Each actuator has two limit switches that site crews slide along a 25 mm steel tube and fix again with a spanner. I need the piece that grips the tube and carries the switch's plate; with two per unit that makes 600 a year.

The plate is steel, 6 mm thick. Its root is 16 mm high, upright, and meets the piece 20 mm from the tube's axis. It is attached for good. The switch weighs 0.2 kg about 80 mm out, and its roller adds 10 N up or down. On the way past, a moving finger comes within 21.2 mm of the tube's axis, so stay inside that. The finger reaches out through a 9 mm wide slot that runs along most of the tube; its neck, in the slot, stops short of the piece, and only its tip runs past outside. One switch's plate stands 39° round from the slot, the other's 90°. The tube is painted, and everything stands in the weather.

A plain ring suits this: it slides, turns to any angle that keeps its screw off the slot, and needs no second half. I turn it from S235 tube, which can be welded to the plate.

The bore is 25.6 mm, so it still slides over paint. The outside is 40 mm, which meets the plate's root and leaves 1.2 mm to the passing finger. A length of 18 mm gives the 16 mm root a full seat with 1 mm at each end.

Opposite the plate there is one M6 thread for a clamp screw. There the screw stands 141° from the slot on one switch and 90° on the other, so it meets solid wall; over the slot it would drop through. The ring's own wall is 7.2 mm, more than the screw's diameter, so the thread stands repeated tightening. The screw pulls the ring against the tube and takes up the play that would let the switch tilt. The thread is cut after welding, so that heat and spatter cannot spoil it.

The model, in OpenSCAD:

```openscad
// Collar.

$fn = 96;

COLLAR_D = 40;
COLLAR_L = 18;
COLLAR_BORE = 25.6;

eps = 0.01;

// A place at radius r whose Z points away from the axis.
module radial(azimuth, r, z) {
    rotate([0, 0, azimuth]) translate([r, 0, z]) rotate([0, 90, 0]) children();
}

// Half section of a ring, with all four corners chamfered by edge.
module ring_section(bore, outside, length, edge = 0.5) {
    ri = bore / 2;
    ro = outside / 2;
    polygon([
        [ri + edge, 0],
        [ro - edge, 0],
        [ro, edge],
        [ro, length - edge],
        [ro - edge, length],
        [ri + edge, length],
        [ri, length - edge],
        [ri, edge]
    ]);
}

module collar() {
    difference() {
        rotate_extrude() ring_section(COLLAR_BORE, COLLAR_D, COLLAR_L, 0.8);
        radial(180, COLLAR_D / 2, COLLAR_L / 2)
            translate([0, 0, -10]) cylinder(r = 3, h = 10 + eps);  // M6
    }
}

collar();
```
